Design the piece that joins a glass-filled nylon fan impeller, 70 mm across, to its motor's steel shaft.

- Shaft: 3.175 mm, plain, with a 0.3 mm chamfer at its tip. Taking its tip as zero, the motor's front boss begins at 8.1 mm; nothing that turns may touch it.
- The impeller's plastic collar round your part is 9.3 mm across at its thinner end and should keep at least 1.5 mm of wall.
- The motor gives 0.02 N m at its peak. Speed reaches 28,500 rpm, always in one direction.
- The impeller must run true and must not creep along the shaft or turn on it, warm or cold, in damp air.
- It goes on once, from the tip, and is not taken off again.

Quantity: 60,000 a year.

Nylon pressed straight onto a 3.175 mm shaft would relax when warm and let the impeller wander. A metal hub keeps the grip. Brass C360 turns quickly, does not rust, and the whole piece comes off the bar in one chucking, so bore and outside are concentric.

The bore is 3.15 mm, an interference of 0.025 mm. Even if only 20 MPa of pressure remained, at a friction of 0.1 it would hold 20 x π x 3.175 x 6.9 x 0.1 x 1.59 = 220 N mm, over ten times the motor's peak. The brass yields through all or nearly all of its wall, and right through under the groove: an elastic sum, with the wall taken only to the knurl's roots, 5.1 mm across, gives 590 MPa of hoop tension at the bore, against a yield of about 310. The bore stretches by only 0.8%, far less than breaks C360, which is acceptable for a joint made once. A 0.3 mm chamfer at the motor end starts it on the shaft.

The hub is 7.5 mm long, which leaves 0.6 mm to the motor's boss, and 5.5 mm across, which leaves 1.9 mm of nylon. The impeller is moulded round it. A groove 1.5 mm wide and 0.4 deep locks it endwise. On a smooth hub only friction would keep the nylon from turning, so a straight knurl on both sides of the groove carries the torque: 34 teeth at 0.5 mm pitch, 0.2 mm deep and 5.5 mm across the crests. At the motor's peak they press on the nylon with only 20 / 2.65 / (34 x 6 x 0.2) = 0.2 MPa. The knurl is rolled before the bore is finished, so that rolling can't spoil the bore's size.

The model, in CadQuery:

```python
"""Impeller hub. Knurled and grooved; the impeller is moulded round it."""

import cadquery as cq

FAN_MOTOR = (35.8, 50, 13, 4.4, 3.175, 12.5, 3, 25, 14)  # 545 size
FAN_HUB_D = 5.5
FAN_HUB_L = 7.5
FAN_HUB_BORE = FAN_MOTOR[4] - 0.025
FAN_HUB_GROOVE = (1.5, 0.4)  # width, depth
FAN_HUB_KNURL = (34, 0.2)  # teeth, depth; straight, 0.5 pitch, rolled before the bore is finished

bore, r, high, (wide, deep) = FAN_HUB_BORE / 2, FAN_HUB_D / 2, FAN_HUB_L, FAN_HUB_GROOVE
a, b = (high - wide) / 2, (high + wide) / 2
teeth, cut = FAN_HUB_KNURL
# One notch of the knurl, 90 degrees wide; it is shallower than the groove, so it can run the whole length
notch = (
    cq.Workplane("XY", origin=(0, 0, -1))
    .polyline([(-cut, 0), (0.03, -cut - 0.03), (0.03, cut + 0.03)])
    .close()
    .extrude(high + 2)
    .val()
)
notches = cq.Workplane("XY").polarArray(r, 0, 360, teeth).eachpoint(lambda loc: notch.moved(loc))
hub = (
    cq.Workplane("XZ")
    .polyline([(bore, 0), (r, 0), (r, a), (r - deep, a), (r - deep, b), (r, b), (r, high), (bore + 0.3, high), (bore, high - 0.3)])
    .close()
    .revolve(360, (0, 0, 0), (0, 1, 0))
    .cut(notches)
)

result = hub
```
